A 10 mL motor burette moves its piston with a turning screw. The nut turns that rotation into travel and passes the force to a carriage that guide rods keep from turning.

Requirements:
- Screw: stainless steel, M8 x 1, greased.
- Carriage: aluminium, 12 mm thick, with a plain 12 mm hole on the screw's axis.
- Force: 90 N upward on the carriage while dosing, 70 N downward while filling.
- Travel: 54 mm. At the bottom end the nut itself is the stop: it lands on the screw's 22 mm collar when the carriage's underside is 3 mm above that collar.
- The nut must not work loose or turn in the carriage.
- Service: 5 to 40 °C, thousands of strokes, no attention.
- Output: 1,000 a year.

A stainless screw wants a softer partner that doesn't gall, so the nut is phosphor bronze, turned so that thread and outside share one axis.

The larger force is upward. I put a 16 mm flange under the carriage, so the 90 N goes face to face into the aluminium. The flange is 3 mm thick, which makes it the bottom stop at the height asked for.

The body is 12.04 mm in a 12 mm hole. That 0.04 mm press fit carries the 70 N of pull and keeps the nut from turning, with no screws. It is 11 mm long, so it ends inside the 12 mm carriage, and its tip is chamfered to start the press.

The thread runs the full 14 mm. Fourteen turns have about 175 mm² of flank, so 90 N presses with 0.5 MPa, low enough for long wear under grease.

The model, in CadQuery:

```python
"""Drive nut."""

import cadquery as cq

NUT_FLANGE = 3
NUT_D = 12
NUT_L = 11

DRIVE_NUT = [(8, -NUT_FLANGE), (8, 0), (NUT_D / 2 + 0.02, 0), (NUT_D / 2 + 0.02, NUT_L - 0.5), (NUT_D / 2 - 0.3, NUT_L)]

result = (
    cq.Workplane("XZ")
    .polyline([(0, -NUT_FLANGE), *DRIVE_NUT, (0, NUT_L)])
    .close()
    .revolve(360, (0, 0, 0), (0, 1, 0))
    .faces(">Z")
    .workplane(origin=(0, 0, NUT_L))
    .hole(8)
)
```
